Both ends of a condenser's outlet header, a copper tube of 16 mm outside and 13 mm inside diameter, have to be closed round a much thinner tube of 6.35 mm: the liquid line at the bottom and the stub of a pressure switch at the top. The joints are brazed and hold refrigerant at up to 26 bar, outdoors and above 70 °C in hot weather. Measured inward from the header's end, the nearest side tube begins at 14 mm, the thin tube is to reach 6 mm, and 4,000 of these parts are needed a year.

The step from 13 mm to 6.35 mm is bridged by a bored plug. I turn it from brass bar, which cuts cleanly and brazes to copper; 4,000 a year suit a bar lathe.

A spigot of 12.9 mm enters the header by 8 mm and stops 6 mm short of the side tube. Its end has a 0.5 mm chamfer to find the bore. Outside, a head 16 mm across and 4 mm thick butts against the tube's end, so the depth sets itself, and it is flush with the header.

The bore is 6.45 mm right through. With the head it makes a socket 12 mm long, of which the thin tube fills 10 mm. Both joints have a gap of 0.05 mm all round, which draws the braze in.

At 26 bar the header's bore pushes the plug out with 2.6 x 133 = 345 N. Over the spigot's 300 mm² of braze that is 1.1 MPa, far below what a sound joint bears.

CAD program (FreeCAD, mm):

```python
"""Liquid reducer."""

import FreeCAD as App
import Part
from FreeCAD import Vector

HEADER_D = 16
PLUG_SPIGOT = 8
PLUG_SPIGOT_D = 12.9
PLUG_HEAD = 4
PLUG_CHAMFER = 0.5
LIQUID_BORE = 6.45


def turned(*outline):
    """A round piece about z, from the (radius, z) corners of its section."""
    points = [Vector(r, 0, z) for r, z in outline]
    face = Part.Face(Part.makePolygon(points + points[:1]))
    return face.revolve(Vector(0, 0, 0), Vector(0, 0, 1), 360)


def make_header_cap():
    """The header's end lies on z = 0."""
    spigot = PLUG_SPIGOT_D / 2
    return turned((0, -PLUG_HEAD), (HEADER_D / 2, -PLUG_HEAD), (HEADER_D / 2, 0), (spigot, 0), (spigot, PLUG_SPIGOT - PLUG_CHAMFER), (spigot - PLUG_CHAMFER, PLUG_SPIGOT), (0, PLUG_SPIGOT))


bore = LIQUID_BORE

hole = Part.makeCylinder(bore / 2, PLUG_HEAD + PLUG_SPIGOT + 2, Vector(0, 0, -PLUG_HEAD - 1))

result = make_header_cap().cut(hole)
Part.show(result)
```
